A small radio case, about 20 g with its contents, has to live on the back of a stretch-knit glove. This part is what it stands on.

The case is ABS, 33 x 42 mm in plan, with a flat area underneath. In that area is a round hole of 9.2 mm through a 1.5 mm wall; take its centre, at the wall's outer face, as datum. The knit lies below and is 1.2 mm thick. It must keep stretching as the hand moves, so stiffen as little of it as you can, and hold the case at least 5 mm off it. The case goes on after the part is fixed to the glove and isn't taken off again. Sweat and the odd knock are normal. 30,000 a year.

Glue holds badly on knit that stretches, but thread holds well. So the lower end is a flange to sew on, and the upper end is glued to the case. ABS bonds to the ABS case.

The flange is 22 mm across, much smaller than the case, so most of the knit under the case stays free. Eight holes of 1.5 mm on an 18 mm circle take the stitches. The edge is 1.2 mm thick and the top slopes up to the neck, which spreads a knock on the case into the flange.

A neck of 12 mm lifts the case by 6 mm. On top a 9 mm pilot enters the hole with 0.1 mm of play a side and ends flush with the wall's inner face, so it takes no room in the case. The ring around the pilot gives the glue a flat seat.

The neck is hollow from below, with walls of 1.7 to 1.8 mm, so it hardly sinks. The thickest spot is 2.6 mm, where the flange meets the neck; a slight sink there does no harm. A simple two-plate mould makes it.

The model, in build123d:

```python
"""Transmitter stand. A sew-on flange with a hollow neck, and a pilot that goes into the case; z = 0 is the case's underside."""

from build123d import *

SENDER_WALL = 1.5
STAND_D = 22
STAND_NECK = 12
STAND_H = 6
STAND_PILOT, STITCH_HOLES, STITCH_CIRCLE, STITCH_D = 9, 8, 18, 1.5

neck, pilot = STAND_NECK / 2, STAND_PILOT / 2
with BuildPart() as stand:
    with BuildSketch(Plane.XZ):
        Polygon((0, 0), (0, SENDER_WALL), (pilot - 0.3, SENDER_WALL), (pilot, SENDER_WALL - 0.3), (pilot, 0), (neck, 0), (neck + 0.3, 2.6 - STAND_H), (STAND_D / 2, 1.2 - STAND_H), (STAND_D / 2, -STAND_H),
                (neck - 1.3, -STAND_H), (neck - 1.6, -SENDER_WALL), (pilot - 1.5, 0), align=None)
    revolve(axis=Axis.Z)
    with PolarLocations(STITCH_CIRCLE / 2, STITCH_HOLES):
        Hole(STITCH_D / 2)

result = stand.part
```
